Your part is the bar that the user pulls to tighten a bench vise. It slides through an 11.5 mm cross hole in the screw's head, which is 27 mm in diameter, and must never fall out. A rubber ring, 6.5 mm thick, sits on the bar at each end and meets the head when the bar drops.

With the bar slid out either way, 200 N on its end must give at least 28 Nm about the screw's axis without bending it. It is also the vise's safeguard. When someone pulls much too hard, the bar has to fold visibly, without snapping, before the torque reaches 100 Nm. Beyond that the iron parts are at risk.

Hands are often oily, and the bar is handled all day. 5,000 a year.

A bar that must fold but not snap calls for a mild, ductile steel: C10C, zinc plated. The diameter follows from the two torque limits. At 11 mm the elastic modulus is 131 mm³, so with a yield stress of about 350 MPa bending starts at 46 Nm beside the head. The full plastic moment is 222 mm³ × 350 MPa = 78 Nm there, or about 85 Nm about the screw's axis, below the 100 Nm limit.

The bar is 198 mm long overall. Slid out, the middle of its end ball is at least 157 mm from the axis, so 200 N gives over 31 Nm.

Flattened balls, 16 mm across and 11 mm long, keep it in the 11.5 mm hole. They cannot pass the hole, so one is cold headed first and the other is upset after the bar has gone through. C10C takes both operations.

The part in CadQuery (millimetres):

```python
"""Handle."""

import math

import cadquery as cq

HANDLE_D = 11
HANDLE_L = 198
BALL_D, BALL_R = 16, 5.5

flat_r = BALL_D / 2 - BALL_R  # radius of the flat end faces
ball_z = HANDLE_L / 2 - BALL_R  # height of the widest point of each end
# height at which the rounded end meets the grip
neck_z = ball_z - math.sqrt(BALL_R**2 - (HANDLE_D / 2 - flat_r) ** 2)

result = (
    cq.Workplane("XZ")
    .moveTo(0, -HANDLE_L / 2)
    .lineTo(flat_r, -HANDLE_L / 2)
    .threePointArc((BALL_D / 2, -ball_z), (HANDLE_D / 2, -neck_z))
    .lineTo(HANDLE_D / 2, neck_z)
    .threePointArc((BALL_D / 2, ball_z), (flat_r, HANDLE_L / 2))
    .lineTo(0, HANDLE_L / 2)
    .close()
    .revolve(360, (0, 0, 0), (0, 1, 0))
)
```
